- Insulates a motor coil from the iron of its slot; 200 V three-phase supply, winding class F.
- Datum: the motor's axis, along the slot's middle line. The slot is 11.35 mm wide at 40.5 mm and 18.6 mm wide at its flat floor at 54 mm. Corner radii are 0.55 and 1.25 mm.
- From the 40.5 mm corners the tooth tips slope inward to a mouth 3 mm wide at 39.2 mm. The winding needle must pass there.
- The iron is 62 mm long. Plastic end pieces hang over the slot's inner edge 3.2 mm beyond each end.
- At least 3 mm of surface must lie between wire and iron at the ends.
- It goes in endways before winding; resin fills the gaps afterwards.
- 360,000 a year.

Every fraction of a millimetre here is taken from the copper, so the liner is film, 0.25 mm thick: a class F polyester laminate. It is cut flat on a steel-rule die and folded hot into a channel.

The channel covers the floor, both flanks and the backs of the tooth tips. The sloping tips are about 4.4 mm long, and the lips 4.1 mm, so they shield the iron but stay out of the needle's way. A play of 0.05 mm to the iron lets the liner slide in.

It is 68 mm long and stands 3 mm out at each end. With the film's own thickness, the path from wire to iron is 3.25 mm. The end pieces begin 0.2 mm further out, so the liner can't slip far enough to uncover an edge.

The part in FreeCAD (millimetres):

```python
"""Slot liner. A channel that lies on the slot's floor, flanks and tooth tips, and stands out at both ends."""

import math
import FreeCAD as App
import Part
from FreeCAD import Vector

SHEET_T, STATOR_SHEETS, TEETH = 0.5, 114, 12
END_SHEETS = 5  # round ones, at each end
STACK_L, REGISTER_L = SHEET_T * STATOR_SHEETS, SHEET_T * END_SHEETS
IRON_L = STACK_L + 2 * REGISTER_L
TOOTH_W = 10
SLOT_MOUTH = 3
TIP_BACK, SLOT_TOP, SLOT_FLOOR, SLOT_R, TIP_R = 39.2, 40.5, 54, 1.25, 0.55  # from the axis, along the slot
LINER_T, LINER_LIP, LINER_CUFF = 0.25, 4.1, 3  # the lips lie under the tooth tips; the cuffs give 3.25 of creepage
SLOT_PLAY = 0.05  # the liners slide in with this play, which the resin fills


def polar(radius, angle):
    return (radius * math.cos(math.radians(angle)), radius * math.sin(math.radians(angle)))


def slot_side(along, play=0):
    """Half the width of a slot, that far from the axis."""
    half = math.pi / TEETH
    return along * math.tan(half) - (TOOTH_W / 2 + play) / math.cos(half)


def rounded(points, radii, inset=0):
    """The edges of a line that turns left at each rounded corner, moved to its left by the inset."""
    up = Vector(0, 0, 1)
    edges = []
    last = points[0] - (points[1] - points[0]).normalize().cross(up) * inset
    for before, corner, after, radius in zip(points, points[1:], points[2:], radii):
        u, v = (corner - before).normalize(), (after - corner).normalize()
        inward = (v - u).normalize()
        centre = corner + inward * (radius / math.cos(u.getAngle(v) / 2))
        r = radius - inset
        start, end = centre + u.cross(up) * r, centre + v.cross(up) * r
        edges.append(Part.LineSegment(last, start).toShape())
        edges.append(Part.Arc(start, centre - inward * r, end).toShape())
        last = end
    end = points[-1] - (points[-1] - points[-2]).normalize().cross(up) * inset
    edges.append(Part.LineSegment(last, end).toShape())
    return edges


TIP_ANGLE = math.degrees(math.atan2(slot_side(SLOT_TOP) - SLOT_MOUTH / 2, SLOT_TOP - TIP_BACK))
LINER_L, LINER_TOP, LINER_FLOOR = IRON_L + 2 * LINER_CUFF, SLOT_TOP + SLOT_PLAY, SLOT_FLOOR - SLOT_PLAY

along, across = polar(LINER_LIP, TIP_ANGLE)
top, floor = slot_side(LINER_TOP, SLOT_PLAY), slot_side(LINER_FLOOR, SLOT_PLAY)
side = [(LINER_TOP - along, top - across), (LINER_TOP, top), (LINER_FLOOR, floor)]
points = [Vector(x, -y, -LINER_CUFF) for x, y in side] + [Vector(x, y, -LINER_CUFF) for x, y in side[::-1]]
radii = [TIP_R, SLOT_R, SLOT_R, TIP_R]
outer, inner = rounded(points, radii), rounded(points, radii, LINER_T)
first, last = [Part.makeLine(outer[i].Vertexes[i].Point, inner[i].Vertexes[i].Point) for i in (0, -1)]
profile = Part.Wire(outer + [last] + inner[::-1] + [first])
liner = Part.Face(profile).extrude(Vector(0, 0, LINER_L))

result = liner
Part.show(result)
```
